Some ABS beams in our robot kit end in an empty socket, and a screw has to be tightened straight across it. Today nothing is in there, and the two slit jaws would simply fold together. Design something that lets the screw pull tight.

The socket is 6.05 mm square, its corners rounded by 0.5 mm, and 8.6 mm deep, with a flat floor. Taking the mouth as datum, an M3 screw crosses it 5 mm in, at right angles to the slit, through 4.7 mm holes in the jaws. The slit is 1.3 mm wide and runs along both sides. Another part may butt against the beam's end, so nothing may stand out of the mouth.

Hand-tightened, the screw clamps with about 200 N. The piece must stay put when the beam is handled loose. 30,000 a year, indoors.

The piece only has to hold two jaws apart, so a small ABS block does it, in the same plastic as the beam, and it costs little to mould at this number.

It is 8.5 mm long, which leaves 0.1 mm at the mouth when it is pushed to the socket's floor. It is 6.13 mm square, 0.08 more than the socket. The slit lets the jaws give that much, and their grip keeps the block in place.

The mould parts in the middle, and the sides fall away from there by half a degree. Edges of 0.4 mm at top and bottom help it in. A 3.4 mm hole, 4.9 mm from the outer end, lets the M3 screw through without cutting a thread.

Less the chamfers and the jaw's hole, about 23 mm² bears the clamp: 200 / 23 = 9 MPa, low enough for ABS under a lasting load.

CAD program (build123d, mm):

```python
"""Socket filler. Pushed to the floor of a beam's empty end socket, it bears the clamp of the screw that crosses the slit.

The origin is on the screw's axis, midway between the jaws and 5 mm in from the mouth; x points out of the mouth, z along the screw.
"""

import math
from build123d import *

UNIT = 10
HALF = UNIT / 2
SOCKET = 6.05
SOCKET_DEPTH = 8.6
FILLER, FILLER_LENGTH = SOCKET + 0.08, SOCKET_DEPTH - 0.1
M3_CLEAR = 3.4
DRAFT = 1
SIDES = (1, -1)  # up and down from the mould's parting plane
UPRIGHT = (Align.CENTER, Align.CENTER, Align.MIN)
CUT = Mode.SUBTRACT


def lean(height, angle=DRAFT):
    return height * math.tan(math.radians(angle))


def about(middle, size):
    return middle - size / 2, middle + size / 2


def posts(spots, d, z, angle=0, mode=Mode.ADD):
    """Round bosses or holes of diameter d at z[0], which narrow toward z[1]."""
    height = abs(z[1] - z[0])
    for x, y in spots:
        with Locations(Plane((x, y, z[0]), x_dir=(1, 0, 0), z_dir=(0, 0, z[1] - z[0]))):
            if angle:
                Cone(d / 2, d / 2 - lean(height, angle), height, align=UPRIGHT, mode=mode)
            else:
                Cylinder(d / 2, height, align=UPRIGHT, mode=mode)


floor = HALF - SOCKET_DEPTH
with BuildPart() as part:
    for s in SIDES:
        with BuildSketch():
            with Locations((floor + FILLER_LENGTH / 2, 0)):
                Rectangle(FILLER_LENGTH, FILLER)
        extrude(amount=s * FILLER / 2, taper=0.5)
    chamfer(part.edges().group_by(Axis.Z)[0] + part.edges().group_by(Axis.Z)[-1], 0.4)
    posts([(0, 0)], M3_CLEAR, about(0, FILLER), mode=CUT)

result = part.part
```
